- Closes the lower end of an air cylinder, 0.7 MPa; users must be able to take it out for new seals.
- Datum: the cylinder's open end, Z inward.
- Bore 34 mm, narrowing in a 45° cone to 33.2 mm between Z 8.6 and 9.
- A circlip, 34 x 1.5 mm, supports it from Z 2.6 to 4.1; its eyes reach in to 24 mm across.
- O-ring 31.5 x 1.5 mm.
- A 34 mm spigot on the customer's adapter enters up to Z 2.
- Bumper: 20 mm ring, 2.5 mm thick, with a bead 21.2 x 0.7 mm at its foot. Its top must lie at Z 11.9 and stand 1 mm free.
- The piston's screw head, 8.5 mm across, comes down to Z 10.9.
- Air enters through the side wall at Z 11 and must reach the piston.
- 636 N outward from the air; 3,000 a year.

Everything here is round, so the cap is turned from 6061-T6 and anodised. The disc is 33.9 mm across and 4.8 mm thick. Its upper edge has a 0.35 mm chamfer that meets the cylinder's cone, so the cap is held between cone and circlip.

The O-ring's groove is 31.7 mm in diameter, which leaves 1.15 mm for a 1.5 mm cord, a squeeze of about 23%.

A 25 mm boss lifts the bumper to its height. It leaves a gap of 4 mm to the wall, through which the air spreads under the piston. The bumper snaps into a pocket 1.5 mm deep with an undercut for its bead.

To draw the cap out against the O-ring, the user needs a grip. A 10 mm hub below, inside the circlip's eyes, has a blind M4 thread. It ends at Z 2.1, just clear of the spigot. The core hole stops 1.7 mm short of the bumper's pocket, so no air escapes.

CAD program (OpenSCAD, mm):

```openscad
/* End cap. Its z = 0 is the disc's underside, at Z 4.1 in the cylinder; z points inward. */

$fn = 96;
eps = 0.01;

M4 = [4, 0.7, 4.4];
EDGE = 0.3; // broken edges
STROKE = 7.5; // of the piston
BORE_TOP = 38;
RECESS_D = 34; // locating recess 34 H9, which also takes the cap
STEP_D = 33.2; // conical stop for the cap, wider than the piston seal
STEP_Z = 9;
CLIP_GROOVE_Z = 2.6;
CLIP_GROOVE_W = 1.6;
FLANGE_T = 2;
BUSH_Z = BORE_TOP - FLANGE_T;
BUMPER_D = 20;
BUMPER_T = 2.5;
BEAD_D = 21.2;
POCKET_D = BUMPER_D + 0.2;
POCKET_DEPTH = 1.5;
UNDERCUT_D = BEAD_D + 0.2; // takes the bead
UNDERCUT_W = 0.8;
RETAINER_T = 4;
MAGNET_T = 4;
MAGNET_NIP = 0.1; // the piston's ring magnet is squeezed so far
PISTON_T = 7.7;
HUB_H = MAGNET_T - MAGNET_NIP;
PISTON_H = PISTON_T + HUB_H;
SHOULDER_Z = BUSH_Z - BUMPER_T;
RETAINER_Z = SHOULDER_Z + POCKET_DEPTH - RETAINER_T;
PISTON_Z = RETAINER_Z - PISTON_H;
CLIP_T = 1.5;
CAP_Z = CLIP_GROOVE_Z + CLIP_T;
CAP_D = RECESS_D - 0.1;
CAP_T = STEP_Z - CLIP_GROOVE_Z - CLIP_GROOVE_W;
CAP_CONE = (CAP_D - STEP_D) / 2; // meets the body's stop
CAP_BOSS_D = 25;
CAP_HUB_D = 10; // underneath, to grip it by
CAP_HUB_H = 2;
PULL_THREAD = 4; // blind M4 in the hub, to draw the cap for new seals
PULL_DRILL = 5.6;
CAP_H = PISTON_Z - STROKE - (BUMPER_T - POCKET_DEPTH) - CAP_Z;
CAP_GROOVE_D = 31.7;
CAP_GROOVE_W = 2;

function tap_drill(thread) = thread[0] - thread[1];

// A cylinder up from z = 0, with its bottom and top edges chamfered.
module chamfered(d, h, bottom = 0, top = 0) {
    rotate_extrude()
        polygon(concat(
            [[0, 0], [d / 2 - bottom, 0]],
            bottom > 0 ? [[d / 2, bottom]] : [],
            top > 0 ? [[d / 2, h - top]] : [],
            [[d / 2 - top, h], [0, h]]
        ));
}

// A hole down from z = 0.
module bore(d, depth) {
    translate([0, 0, -depth])
        cylinder(d = d, h = depth + eps);
}

// A 90 degree countersink, d across at z = 0.
module mouth(d) {
    translate([0, 0, -d / 4])
        cylinder(r1 = d / 4, r2 = d / 2 + eps, h = d / 4 + eps);
}

// A countersunk thread down from z = 0.
module tapped(thread, depth) {
    bore(thread[0], depth);
    mouth(thread[2]);
}

// Down from z = 0: lead-in, lip and undercut.
module bumper_pocket() {
    r = POCKET_D / 2;
    lip = UNDERCUT_W - POCKET_DEPTH;
    rotate_extrude()
        polygon([
            [0, eps],
            [0, -POCKET_DEPTH],
            [UNDERCUT_D / 2, -POCKET_DEPTH],
            [UNDERCUT_D / 2, lip],
            [r, lip],
            [r, -EDGE],
            [r + EDGE, 0],
            [r + EDGE, eps]
        ]);
}

module o_ring_groove() {
    translate([0, 0, (CAP_T - CAP_GROOVE_W) / 2])
        linear_extrude(CAP_GROOVE_W)
            difference() {
                circle(d = RECESS_D + 1);
                circle(d = CAP_GROOVE_D);
            }
}

module cap() {
    difference() {
        union() {
            chamfered(CAP_D, CAP_T, bottom = EDGE, top = CAP_CONE);
            chamfered(CAP_BOSS_D, CAP_H, top = EDGE);

            // Hub
            translate([0, 0, -CAP_HUB_H])
                chamfered(CAP_HUB_D, CAP_HUB_H + 1, bottom = EDGE);
        }

        translate([0, 0, CAP_H])
            bumper_pocket();

        // O-ring groove
        o_ring_groove();

        // Pulling thread
        translate([0, 0, -CAP_HUB_H])
            rotate([180, 0, 0]) {
                tapped(M4, PULL_THREAD);
                bore(tap_drill(M4), PULL_DRILL);
            }
    }
}

cap();
```
